The deck that carries a rover's arm is 3 mm 5052 sheet and would flex behind the arm's foot. Please design a stiffener for its rear edge.

It spans between the hull's two side walls, also 5052 sheet, whose inner faces are 349.9 mm apart. The walls are cut into trusses: each end of the stiffener meets an upright 8 mm wide, whose front edge lies 1 mm behind the stiffener's front face. It stands under the deck, directly behind the arm's 112 mm foot flange. When the stretched arm lifts its load, the foot pushes or pulls on the stiffener with up to 400 N near mid-span.

The hull's floor lies 54 mm below the deck's underside. Motor leads cross the nose along that floor, so at least 20 mm must stay open above it. One piece a year; outdoors, dry and dusty.

A flat strip on edge is the simplest stiffener for a load straight up and down. I cut it by laser from 3 mm 5052-H32, the alloy of the deck and side walls, so that it can be welded to all three.

Its length is the full 349.9 mm between the walls, which therefore take its end loads directly. The front 1 mm of each end stands over a window, so the weld to the wall runs down the rear face, where the upright goes on for 6 mm; it carries only 200 N. The leads limit its depth to 34 mm; I use 30, which leaves 24 mm over the floor.

As a bare beam it sees 400 × 350 / 4 = 35,000 N mm. Its section modulus is 3.04 × 30² / 6 = 456 mm³, so the stress is 77 MPa, against a yield of about 190. The deck welded along its top edge helps further. The lower edge, which is then stressed most, lies 30 mm from that weld and its softened metal.

I leave the web plain: the whole rib weighs only about 86 g.

The model, in FreeCAD:

```python
"""Nose rib, drawn lying flat: x runs across the hull, y up, with the deck's underside at y = 14, and z forward from the rear face."""

import FreeCAD as App
import Part
from FreeCAD import Vector

SHEET = 3.04
HULL_HALF = 178
HULL_NOSE_TOP = 14
HULL_INNER = HULL_HALF - SHEET
NOSE_RIB = 30  # deep, across the nose just behind the arm's foot flange

result = Part.makeBox(2 * HULL_INNER, NOSE_RIB, SHEET, Vector(-HULL_INNER, HULL_NOSE_TOP - NOSE_RIB, 0))
Part.show(result)
```
